- Closes the open end of a hollow aluminium beam across the front of a laboratory machine, at head height for someone leaning in. Both ends need one: 400 a year.
- Datum: the beam's end face, at half the height of the part to be covered (the beam's lip rises 40 mm above that part); y to the rear as on the machine, z up.
- The part of the end face to be covered spans y -112 to -68 and z -34 to 34.
- One M4 thread, 10 mm deep, at y -77, z 0, off the middle.
- The hollow inside runs from y -106 to -71 in its lower part (z -28 to -11) and from y -109 to -71 in its upper part (z 5 to 31).
- The cap must not turn about its screw when knocked. No edge may scratch.
- No money for a mould. Wiped with mild disinfectant.

With 400 a year and no mould, the cap is sintered from PA12 powder, then smoothed and painted. That process gives tongues and rounded edges at no extra set-up.

The plate is 44 x 68 mm, to match the beam, and 6 mm thick. Its outer edge has a 2 mm radius, for people who lean in.

One screw off the middle would let the cap swing. Two tongues, 6 mm long and 5 mm thick, therefore enter the hollow at z ±18 to ±23. They span y -105.7 to -71.3, which leaves 0.3 mm at each side in the narrower lower part.

Tongues and hole are symmetrical about half height. Turned over, the same cap fits the other end of the beam, so there is one piece to stock. The hole is 4.5 mm for the M4 screw.

CAD program (FreeCAD, mm):

```python
"""Front cap. Two tongues enter the beam and keep the cap from turning."""

import FreeCAD as App
import Part
from FreeCAD import Vector

RIGHT = Vector(1, 0, 0)
SIDES = (-1, 1)
CLEAR = {2.5: 2.9, 3: 3.4, 4: 4.5, 5: 5.5, 6: 6.6, 8: 9}
POST_TOP = 502
BEAM_FACE = -112
BEAM_BACK = -68
BEAM_H = 68
BEAM_CAP_T = 6
BEAM_CAP_SCREW = (-77, POST_TOP + BEAM_H / 2)


def block(xs, ys, zs):
    return Part.makeBox(abs(xs[1] - xs[0]), abs(ys[1] - ys[0]), abs(zs[1] - zs[0]),
                        Vector(min(xs), min(ys), min(zs)))


part = block((0, BEAM_CAP_T), (BEAM_FACE, BEAM_BACK), (-BEAM_H / 2, BEAM_H / 2))
corners = [e for e in part.Edges if abs(e.CenterOfMass.x - BEAM_CAP_T / 2) < 0.01]
part = part.makeFillet(3, corners)
rim = [e for e in part.Edges if abs(e.CenterOfMass.x - BEAM_CAP_T) < 0.01]
part = part.makeFillet(2, rim)

tongues = [block((-6, 0), (-105.7, -71.3), (s * 18, s * 23)) for s in SIDES]
part = part.multiFuse(tongues).removeSplitter()

hole = Part.makeCylinder(CLEAR[4] / 2, BEAM_CAP_T, Vector(0, BEAM_CAP_SCREW[0], 0), RIGHT)
part = part.cut(hole)

result = part
Part.show(result)
```
